Two ball bearings share one straight bore in a robot's countershaft housing. Something has to keep their outer rings apart while the shaft turns inside.

- Bore of the housing: 32 mm; the part is dropped in by hand after the lower bearing.
- Facing sides of the two bearings: 40 mm apart, set by a sleeve of that length between their inner rings.
- That inner sleeve is 16 mm across and turns; the inner rings are 18.4 mm across and turn too.
- The outer rings' bore is 19 mm.
- The part stands still and only locates; a circlip above the upper bearing closes the stack.
- Oil-wetted air, no coolant. 500 a year.

Length is what matters here: 40 mm, the same as the inner sleeve, so that neither bearing is pushed sideways between its rings. Turning lets both ends be faced square to the axis.

The outside is 31.9 mm, 0.1 mm under the housing's bore, so the ring drops in by hand and still stands straight. The bore is 27 mm. It touches only the outer part of the still rings, and leaves 4.3 mm of air round the turning inner rings and 5.5 mm round the sleeve. The wall that remains, 2.45 mm, is ample for a part that only locates.

A 0.3 mm chamfer on both outer edges helps it into the bore. Free-cutting steel bar gives short chips and a clean face; the ring is blackened against rust.

The part in build123d (millimetres):

```python
"""Ring spacer."""

from build123d import *

BEARING_D = 32
BEARING_W = 10
BEARING_SPAN = 50
LONG_SPACER_L = BEARING_SPAN - BEARING_W
RING_SPACER_BORE = 27
ON_FLOOR = (Align.CENTER, Align.CENTER, Align.MIN)


def rounds(places, d, z0, z1, mode=Mode.ADD):
    """Upright cylinders from z0 to z1."""
    with Locations([(x, y, min(z0, z1)) for x, y in places]):
        Cylinder(d / 2, abs(z1 - z0), align=ON_FLOOR, mode=mode)


def bores(places, d, z0, z1):
    rounds(places, d, z0, z1, Mode.SUBTRACT)


outer = BEARING_D - 0.1
bore = RING_SPACER_BORE
length = LONG_SPACER_L
edge = 0.3

with BuildPart() as tube:
    rounds([(0, 0)], outer, 0, length)
    if edge:
        chamfer(tube.edges().filter_by(GeomType.CIRCLE), edge)
    bores([(0, 0)], bore, 0, length)

result = tube.part
```
